After a motor's coils are drawn into their lined slots, this piece closes each slot so that no wire can spring out towards the rotor, which turns inside a bore of 56 mm radius; 96,000 are needed a year. It slides in from the end of a liner 286 mm long whose inside, measured from the shaft axis, has a 2.2 mm mouth at a radius of 57.8 mm, 45° shoulders out to a width of 3.07 mm at 58.26 mm, and then flanks that spread to 3.30 mm at 60 mm and 5.56 mm at 77.4 mm. Up to 48 wires of 1.0 mm share that space, the winding runs at about 135 °C, and class F insulation (155 °C) is required.

A wedge of constant section can be sawn from bevelled strip, with no tool for each piece. PPSU insulates and stands class F heat.

The shape is taken from the liner's inside with 0.08 mm of play, so that it slides the full length and resin can fill the gap. It is 2.2 mm wide at the narrow face, spreads over 45° bevels to 2.9 mm, and ends 3.1 mm wide. Since the body is wider than the 2.2 mm mouth, it cannot pass through. Its narrow face stays 1.9 mm outside the bore.

It is about 2.1 mm thick and ends at a radius of 60 mm. That leaves about 77 mm² for wires with 38 mm² of copper. The length matches the liner's 286 mm, so the wires are covered to the liner's ends.

The model, in CadQuery:

```python
"""Slot wedge."""

from math import atan, cos, sqrt
import cadquery as cq

STACK_L = 280
SLOT_MOUTH, SLOT_LIP_R, SLOT_TOP_R, SLOT_FLOOR_R, SLOT_TOP_W, SLOT_FLOOR_W = 2.2, 57, 58, 78, 4.2, 6.8
SLOT_SLOPE = (SLOT_FLOOR_W - SLOT_TOP_W) / 2 / (SLOT_FLOOR_R - SLOT_TOP_R)
LINER_T = 0.5
LINER_OVER = 3
WEDGE_R = 60
SLOT_PLAY = 0.08  # all round liner and wedge, so that they slide in; the resin fills it


def both_sides(points):
    return [(r, -w) for r, w in points] + points[::-1]


def slot_half_width(r, inset=0):
    return SLOT_TOP_W / 2 + (r - SLOT_TOP_R) * SLOT_SLOPE - inset / cos(atan(SLOT_SLOPE))


def slot_flank(inset, end=None):
    """Lip, knee and end of a slot's flank, so far inside the liner's skin."""
    gap = SLOT_PLAY + inset
    knee = SLOT_TOP_R + gap * (sqrt(2) - 1) / (1 - SLOT_SLOPE)
    return [(SLOT_LIP_R + gap * sqrt(2), SLOT_MOUTH / 2), *[(r, slot_half_width(r, gap)) for r in (knee, end or SLOT_FLOOR_R - gap)]]


WEDGE = both_sides(slot_flank(LINER_T + SLOT_PLAY, WEDGE_R))
LINER_L = STACK_L + 2 * LINER_OVER

wedge = cq.Workplane("XY").polyline(WEDGE).close().extrude(LINER_L)

result = wedge
```
